- Rain must stay off the hand-operated tap switch on a transformer's cover. This part closes over it, and staff remove it by hand on rare visits.
- Datum: the upper face of the switch's flange, on which the part seats.
- The switch body has an M70 x 1.5 outer thread that ends at 9 mm.
- Inside stands the switch's handle, 64 mm across its wings. It reaches 48 mm when it sits in a notch, and 58.5 mm when it has been left between two notches.
- The part must go on in the first case. In the second it must not even start on its thread, so that nobody closes up a half-made contact.
- Washers on the flange leave a circle of 82 mm free round the thread.
- Outdoors, -25 to +40 °C, in sun and rain. No load but the hand's.
- 600 a year.

The cap doubles as a check on the switch, and its inner depth does that work. At 49 mm it clears a notched handle by 1 mm. A handle left between notches holds the lip at 58.5 - 49 = 9.5 mm, 0.5 mm above the thread's end. With a depth of 50 mm the lip would come down to 8.5 and could find the thread.

It is one closed cup, turned from aluminium, so there is no seam on top for rain to enter. The M70 x 1.5 thread runs 9.5 mm up from the lip and ends in a relief up to 12 mm. The body's thread stops at 9, so the lip meets the flange first. Above that the bore is 68.5 mm, which gives the 64 mm wings 2.25 mm on each side.

The outside is 76 mm, 3 mm clear of the flange's washers all round, and leaves 3 mm of wall over the thread. The top is 4 mm thick. Bare, this alloy stands the weather.

The model, in OpenSCAD:

```openscad
// Switch cap.

$fn = 192;

SWITCH_CAP_D = 76;
SWITCH_CAP_H = 53;
SWITCH_CAP_R = 5;
SWITCH_CAP_DEEP = 49;  // a handle left between two notches holds the cap above the body's thread
SWITCH_CAP_THREAD = 12;
BARREL_M = 70;
BARREL_PITCH = 1.5;
UNDERCUT_W = 2.5;
UNDERCUT_IN = 0.5;

// The corners of a thread in a bore, from the relief at its floor down to its mouth.
function inner_thread(m, floor_z, mouth) =
    let (groove = (m + UNDERCUT_IN) / 2, low = floor_z - UNDERCUT_W)
    [[groove, floor_z], [groove, low], [m / 2, low], [m / 2, mouth]];

// A quarter round from the side up to the top, about its centre.
function rounded_corner(centre, radius, steps = $fn / 4) =
    [for (i = [0 : steps]) centre + radius * [cos(90 * i / steps), sin(90 * i / steps)]];

r = SWITCH_CAP_D / 2;
room = (BARREL_M - BARREL_PITCH) / 2;

rotate_extrude()
    polygon(concat(
        [[r, 0]],
        rounded_corner([r - SWITCH_CAP_R, SWITCH_CAP_H - SWITCH_CAP_R], SWITCH_CAP_R),
        [
            [0, SWITCH_CAP_H],
            [0, SWITCH_CAP_DEEP],
            [room, SWITCH_CAP_DEEP],
            [room, SWITCH_CAP_THREAD]
        ],
        inner_thread(BARREL_M, SWITCH_CAP_THREAD, 0)
    ));
```
